A spring that lifts a fuse link's blown-fuse flag needs a seat sunk into the upper end plate, one that also keeps quartz sand of 0.2 to 0.5 mm grain inside under a burst of pressure. The plate is 2 mm thick with a 5.5 mm hole, its outer edge broken by 0.35 mm; measured from the plate's outer face, the spring and a 3.4 mm retainer inside it stand on a floor 7.3 mm down, and the flag's head rests 0.55 mm above the face and must not touch this part. The spring is 4.5 mm in outside diameter and pushes with 3.1 N, a 0.2 mm wire runs down its axis and has to be threaded from above, a 0.5 mm gasket behind the plate has a 6.1 mm hole, the body leaves a 7 mm bore from there down to 9.5 mm, and 200,000 are made each year.

Deep-drawn brass, 0.35 mm thick, gives seat and, but for the wire's hole, seal in one piece. The outside is 5.56 mm, a 0.06 mm press in the plate's hole. A 6.8 mm flange stops it on the outer face, and a bead rolled out just behind the plate locks it against pressure from inside. The bead is 5.98 mm across, so it still passes the gasket's hole.

The bore is 4.86 mm, so the spring has 0.18 mm a side. The flange's top lies 0.35 mm above the plate, which leaves 0.2 mm under the flag's head. The retainer therefore bottoms on the floor first.

The floor's hole is 0.3 mm. Even with the wire against one side, the gap is 0.1 mm, finer than the smallest grain. Such a hole is hard to find with a thin wire, so a shallow funnel, 0.2 mm deep, leads the wire in.

When the fuse blows, though, the wire melts, and the spring can draw its stub out of the hole. A few grains under 0.3 mm may then get out before a larger one blocks it; the rest of the sand stays in. That misses the need. A pad of ceramic-fibre felt, 5 mm across and 1 mm thick, must be pushed up the wire against the floor's underside once the wire is threaded. The wire pricks a hole no wider than its own 0.2 mm, so the felt holds back even the smallest grain when the wire is gone. The pad ends 8.85 mm down, still within the body's bore. Whether the felt outlasts the melting wire must be tried in short-circuit tests.

CAD program (FreeCAD, mm):

```python
"""Cup. It hangs from its flange's top, z = 0, which lies 0.35 above the plate's outer face."""

import math

import FreeCAD as App
import Part
from FreeCAD import Vector

PLATE_T = 2
PORT_D = 5.5
CUP_T, CUP_R, CUP_FIT = 0.35, 0.3, 0.06  # wall, bend radius and interference; the retainer's sheet is as thick
CUP_D = PORT_D + CUP_FIT
CUP_FLANGE = 6.8
WIRE_HOLE, FUNNEL_R, FUNNEL_H = 0.3, 0.9, 0.2  # the gap beside the wire is finer than the sand
BEAD_OUT, BEAD_W = 0.25, 1.2
SPRING_FITTED = 7.5
HEAD_GAP = 0.2  # the retainer bottoms in the cup before the flag's head meets it, so the flag can be pressed home in the retainer
RETAINER_H = SPRING_FITTED + CUP_T
CUP_H = RETAINER_H + CUP_T - HEAD_GAP
d = CUP_D
height = CUP_H
flange = CUP_FLANGE
hole = WIRE_HOLE
beaded = True
funnel = True


def side(points, radius, offset):
    """Edges of a polyline with rounded corners, moved sideways by offset."""

    def moved(point, along):
        return point + Vector(-along.z, 0, along.x).normalize() * offset

    edges = []
    start = moved(points[0], points[1] - points[0])
    for before, corner, after in zip(points, points[1:], points[2:]):
        u = (corner - before).normalize()
        v = (after - corner).normalize()
        half = u.getAngle(v) / 2
        setback = radius * math.tan(half)
        crown = corner + (v - u).normalize() * (radius / math.cos(half) - radius)
        first = moved(corner - u * setback, u)
        last = moved(corner + v * setback, v)
        edges.append(Part.LineSegment(start, first).toShape())
        edges.append(Part.Arc(first, moved(crown, u + v), last).toShape())
        start = last
    end = moved(points[-1], points[-1] - points[-2])
    edges.append(Part.LineSegment(start, end).toShape())
    return edges


wall, floor, rim, behind = (d - CUP_T) / 2, CUP_T / 2 - height, -CUP_T / 2, -CUP_T - PLATE_T
middle = [(hole / 2, floor - FUNNEL_H), (WIRE_HOLE, floor - FUNNEL_H), (FUNNEL_R, floor)] if funnel else [(hole / 2, floor)]
bead = [(wall, behind - BEAD_W), (wall + BEAD_OUT, behind - BEAD_W / 2), (wall, behind)] if beaded else []
points = [Vector(x, 0, z) for x, z in [*middle, (wall, floor), *bead, (wall, rim), (flange / 2, rim)]]

inner = side(points, CUP_R + CUP_T / 2, CUP_T / 2)
outer = side(points, CUP_R + CUP_T / 2, -CUP_T / 2)
flange_end = Part.makeLine(inner[-1].Vertexes[-1].Point, outer[-1].Vertexes[-1].Point)
hole_end = Part.makeLine(outer[0].Vertexes[0].Point, inner[0].Vertexes[0].Point)
profile = Part.Face(Part.Wire(inner + [flange_end] + outer[::-1] + [hole_end]))
cup = profile.revolve(Vector(0, 0, 0), Vector(0, 0, 1), 360)

result = cup
Part.show(result)
```
